- Closes the underside of a robot's foot, and holds its power socket and air union. The fitter plugs in from below, by hand.
- Datum: the robot's axis and the foot's mounting face; depths count downward.
- Foot: a Ø190 recess, 4.5 deep, with four M3 threads on a Ø181 circle.
- Below it stands a column whose top has a Ø168 hole; the mounting face itself must bear on the column alone.
- The drive above ends 4 mm below the datum, and cables need about 25 mm under it to bend.
- Socket: M32, 40 mm from the axis. Union: M12, 11 mm from the axis and 35 mm from the socket.
- Pull on the plug: about 100 N.
- Indoors, out of sight. 100 a year.

This is a thin cup with a flange, two connector holes and little load. In PA12, printed from nylon powder, it needs no tool, which suits 100 a year.

The flange is Ø189.4 and 4 mm thick. In the 4.5 mm recess it stays 0.5 mm above the mounting face, so foot and column still meet metal to metal. Its four screws are countersunk for the same reason.

The cup is Ø165, which leaves 1.5 mm all round in the column's hole. Its floor lies 29 mm below the datum inside and 32 outside, so the cables have 25 mm under the drive. The wall is 2.5 mm and the floor 3, with the bottom edge bevelled to find the hole as the arm is lowered. Holes of 32.4 and 12.4 mm take socket and union, far enough apart for both ring nuts.

The model, in build123d:

```python
"""Foot cap, as it hangs: z points up along the robot's axis, and the foot's mounting face lies at z = -222 (-SEAM_1)."""

import functools
import math
from collections import namedtuple
from types import SimpleNamespace as Sizes
from build123d import *

SEAM_1 = 222
LARGE_BOARD = Sizes(name="Large driver board", d=100, hole=33, circle=92, notches=((6, 10, 33), (13, 8, 322)), core=4.1,
                    sockets={"motor": (95, 44.5, 11), "brake": (146, 45, 4), "encoder": (172, 45, 4), "gauge": (262, 45, -4), "tube": (208, 38, -8), "boss": (287, 35, -8), "fused": (338, 33, -8)})
D45 = Sizes(size=45, seal=7, hub=38, flat=1.2, clip=(1.75, 36, 1.85, 3), seals=(4, 55, 52, 37), bearing=(80, 136, 188, 22), outer=(6, 12, 175), inner=(8, 12, 98), case=(163, 131),
            spline=(155, 19, 114.3, 124), spline_screws=(8, 12, 140), cup=(31, 72, 38, 8), cup_screws=(12, 8, 54), cup_pins=(5, 4, 64), sensor=(72, 2.5, 12, 114, 5),
            flange=(160, 124, 10, 18), radial=(6, 12), dowel=5, motor=(115, 40, 87, 72, 6.5, 2.8), ball=(40, 52, 7), ball_type=6808, shaft_bore=32, tube=(30, 26),
            shield=(4, 4, 123), brake=(82, 19, 72), lead=(10, 47), board=LARGE_BOARD, winding=(6.9, 2150, 40), brake_torque=7,
            grams=Sizes(outer=2200, inner=1550, spline=1050, cup=480, wave=730, stack=1040, windings=340, encoders=(80, 44), rotor=560, brake=520, disc=70, seal=45))
CAP_WALL = 2.5
FOOT_CAP = Sizes(seat=(190, 4.5), flange=4, outside=165, floor=-254, t=3, screws=(3, 4, 181), socket=(103, 40, 32), plug=70)
HOSE_D = 4
PIPE = 9.728  # R 1/8 and Rc 1/8, ISO 7-1: a taper thread, which seals on its flanks
PITCH = {3: 0.5, 4: 0.7, 5: 0.8, 6: 1, 8: 1.25, PIPE: 0.907, 10: 1.5, 12: 1, 16: 1.5, 18: 1, 19: 1, 20: 1.5, 22: 1, 25: 1.5, 32: 1.5}
CLEAR = {3: 3.4, 4: 4.5, 5: 5.5, 6: 6.6, 8: 9, 10: 11, 12: 13.5}
FLIP = Rot(180, 0, 0)
Bore = namedtuple("Bore", "place d depth tap sink ream well pitch", defaults=(0, 0, 0, 0, 0))  # place: z points out of the work; tap: length of the thread; well: depth of the cone's mouth


def circle(screws, z, start=0, down=False):
    """Places on a screw circle at height z, looking up or down."""
    _, count, diameter = screws
    return [Rot(0, 0, start + 360 * k / count) * Pos(diameter / 2, 0, z) * (FLIP if down else Pos()) for k in range(count)]


def countersunk(m, wall, places, under=0):
    return [Bore(p, CLEAR[m], wall, sink=2.24 * m + 2 * under) for p in places]


def polar(radius, angle, z):
    return radius * math.cos(math.radians(angle)), radius * math.sin(math.radians(angle)), z


def lane(d, name, size, z):
    """Where a run lies along a drive's cable tube; the cores of the bus are -1, 0 and 1."""
    angle = {-1: 298, 0: 345, 1: 32, "light": 85, "hose": 160, "gauge": 245}[name]
    return polar((d.tube[1] - size) / 2 - 0.3, angle, z)


def section(*corners):
    """Half section for a revolve about z, from corners (radius, z); a third number chamfers the corner."""
    points = []
    for k, corner in enumerate(corners):
        here = Vector(corner[0], 0, corner[1])
        if len(corner) < 3:
            points.append(here)
            continue
        for other in (corners[k - 1], corners[(k + 1) % len(corners)]):
            points.append(here + (Vector(other[0], 0, other[1]) - here).normalized() * corner[2])
    return Face(Wire.make_polygon(points))


def tap_drill(thread, pitch=0):
    return round(thread - (pitch or PITCH[thread]) + 0.001, 1)


@functools.cache
def hole_shape(d, depth, tap, sink, well):
    """Threads stand at the major diameter; a blind one has its core hole below it."""
    mouth = [(sink / 2 + 0.5, 0.5), (d / 2, (d - sink) / 2)] if sink else [(d / 2, 0.5)]
    if well:
        mouth = [(sink / 2, 0.5), (sink / 2, -well), (d / 2, (d - sink) / 2 - well)]
    core = tap_drill(d) / 2 if 0 < tap < depth else 0
    foot = [(d / 2, -tap), (core, -tap), (core, -depth), (0, -depth - 0.6 * core)] if core else [(d / 2, -depth), (0, -depth)]
    return Solid.revolve(section((0, 0.5), *mouth, *foot), 360, Axis.Z)


def drill(holes):
    add([hole_shape(h.d, h.depth, h.tap, h.sink, h.well).moved(h.place) for h in holes], mode=Mode.SUBTRACT)


def foot_cap_screws(z):
    return circle(FOOT_CAP.screws, z, 22.5, down=True)


def base_ports():
    """Of the arm's socket and of its air union, on the inside of the cap's floor."""
    (angle, radius, _), floor = FOOT_CAP.socket, FOOT_CAP.floor + FOOT_CAP.t
    return Rot(0, 0, angle) * Pos(radius, 0, floor), Pos(*lane(D45, "hose", HOSE_D, floor))


c, (socket, union) = FOOT_CAP, base_ports()
rim, top, r = c.seat[0] / 2 - 0.3, c.seat[1] - SEAM_1, c.outside / 2
with BuildPart() as cap:
    revolve(section((r - CAP_WALL, top), (rim, top, 0.4), (rim, top - c.flange), (r, top - c.flange), (r, c.floor, 4), (0, c.floor), (0, c.floor + c.t), (r - CAP_WALL, c.floor + c.t, 3)), Axis.Z)
    drill(countersunk(3, c.flange, foot_cap_screws(top - c.flange)) + [Bore(socket, c.socket[2] + 0.4, c.t), Bore(union, 12.4, c.t)])

result = cap.part
```
